Hold down the bearings at the top of a robot's tool shaft. The outer rings are 30 mm across and stand 0.8 mm above an aluminium housing that is 40 mm wide and ends 20 mm past the shaft's axis. On the opposite side, 21 mm from the axis, the housing steps up by 10 mm. The housing has four M3 threads on a 38 mm circle, at 45° to its sides.

The inner ring, 21.2 mm across, turns with the shaft, and so does a 21 mm spacer above it. A 28 mm lock nut turns 5 mm above the bearing. Nothing fixed may touch these.

The lift can press the shaft down with 540 N, which pushes the bearings up against this part. It must keep them clamped with a good reserve: plan on 1 kN from each screw. The place is dry and under a cover. One per robot, 600 robots a year.

Four screws at 1 kN clamp the outer rings with 4 kN, over seven times the 540 N. A flat plate is enough for that, laser-cut and zinc-plated.

The bore is 26 mm. It laps 2 mm over the 30 mm outer ring and stays 2.5 mm clear of the turning spacer. The outside is a 40 mm square with 8 mm corners, which fits the housing, 1 mm clear of its step, and puts metal round the screws.

Because the rings stand proud, the plate bends over their edge. Each screw is 4 mm outside it: 1,000 N × 4 mm = 4 N m, across a corner about 27 mm wide. At 3 mm thick that is about 100 MPa. The weakest section runs through the bore, between the middles of two opposite sides, where only 2 × 7 mm of metal is left. Two screws pull 13.4 mm from that line, and the ring pushes back beside them, 10.6 mm from it: 2,000 N × 2.83 mm = 5.7 N m, or about 270 MPa. S355 yields at 355 MPa. If the ring pushed back evenly all round, it would be 7.8 N m and 370 MPa: the plate's skin would just yield, but the section gives way only at about 11 N m. So 3 mm holds, without much to spare. A 1.5 mm plate would see over 1,000 MPa, more than S355 bears. At 3 mm the plate also stays 2 mm under the turning lock nut. The screw holes are 3.4 mm, so the plate needs no exact centring.

The part in CadQuery (millimetres):

```python
"""Quill retainer."""

import math
import cadquery as cq

CLEAR = {2.5: 2.9, 3: 3.4, 4: 4.5, 5: 5.5, 6: 6.6, 8: 8.5, 10: 11}
RETAINER = (40, 40, 8)
RETAINER_PCD = 38
RETAINER_T = 3
QUILL_LIP = 26


def polar(pcd, count, start=0, x=0):
    """Points on a bolt circle about (x, 0)."""
    turns = [math.radians(start + k * 360 / count) for k in range(count)]
    return [(x + pcd / 2 * math.cos(t), pcd / 2 * math.sin(t)) for t in turns]


def retainer_bolts(x=0):
    return polar(RETAINER_PCD, 4, 45, x)


bore = QUILL_LIP
length, width, corner = RETAINER

plate = (
    cq.Workplane("XY")
    .box(length, width, RETAINER_T, centered=(True, True, False))
    .edges("|Z")
    .fillet(corner)
    .faces(">Z")
    .workplane(origin=(0, 0, RETAINER_T))
    .hole(bore)
    .pushPoints(retainer_bolts())
    .hole(CLEAR[3])
)

result = plate
```
